Each rear wheel of a screeding robot steers about an upright kingpin at the outer end of a swing arm, and this part is the arm's lower member. From the kingpin's axis going inboard, a rectangular post of 40 x 80 mm (80 along the travel) stands on it with its middle at 192.5 mm, and the outer face of the pivot bar, 30 mm high and 201 mm long, is at 327.5 mm. The kingpin turns in a bush of 18 mm outside and 12 mm long, of which 1 mm is a 24 mm flange on this member's upper face, in line with a second one in the arm's upper member. The tyre pulls with 583 N at the ground, 276 mm below the arm, in either direction, and so twists the arm. It works in splashed concrete, at 400 a year.

Twist is what this member has to resist: 583 N x 276 mm = 161 N m between the post and the pivot bar. A closed tube would meet it best, but needs a separate seat for the bush. A plate that widens inboard is arm and seat in one piece. It runs from a 22 mm radius round the kingpin to 152 mm at the bar, which also gives a long weld there.

I cut it from 12 mm S355 by laser; that also takes the 11 mm of the bush below its flange. A window between post and bar saves weight and leaves two legs about 28 mm wide, 104 mm apart. The twist loads them up and down with 1.55 kN each. Over half the window's 71 mm that is 55 N m, or about 82 MPa in a leg.

The laser cuts the bush's hole at 16 mm; the model shows it finished. The 18 mm seat is bored and reamed only after the arm is welded, in line with the seat above it. Otherwise shrinkage would tilt the kingpin. The window's corners have 10 mm radii, so that no crack starts there.

The model, in OpenSCAD:

```openscad
// Swing plate.

$fn = 96;

CARRIER_X = 400;
KNUCKLE_T = 25;
KINGPIN_X = CARRIER_X + KNUCKLE_T / 2;
JAW_T = 12;
SWING_X = 70;
SWING_BAR = 30;
SWING_POST_X = 220;
eps = 0.01;

root = SWING_X + SWING_BAR / 2 - KINGPIN_X;
post = SWING_POST_X - KINGPIN_X;

// A face through corners [x, y], all rounded to one radius.
module rounded(corners, radius) {
    offset(r = radius) offset(delta = -radius) polygon(corners);
}

// Holes that go down from places [x, y] on a plate of this thickness.
module holes(diameter, depth, places) {
    for (p = places)
        translate([p[0], p[1], -eps])
            cylinder(d = diameter, h = depth + 2 * eps);
}

module plate() {
    difference() {
        linear_extrude(JAW_T)
            hull() {
                circle(r = 22);
                polygon([[0, 0], [root, 76], [root, -76]]);
            }
        translate([0, 0, -eps])
            linear_extrude(JAW_T + 2 * eps)
                rounded([[root + 22, -44], [post - 42, -33], [post - 42, 33], [root + 22, 44]], 10);
        holes(18, JAW_T, [[0, 0]]);
    }
}

plate();
```
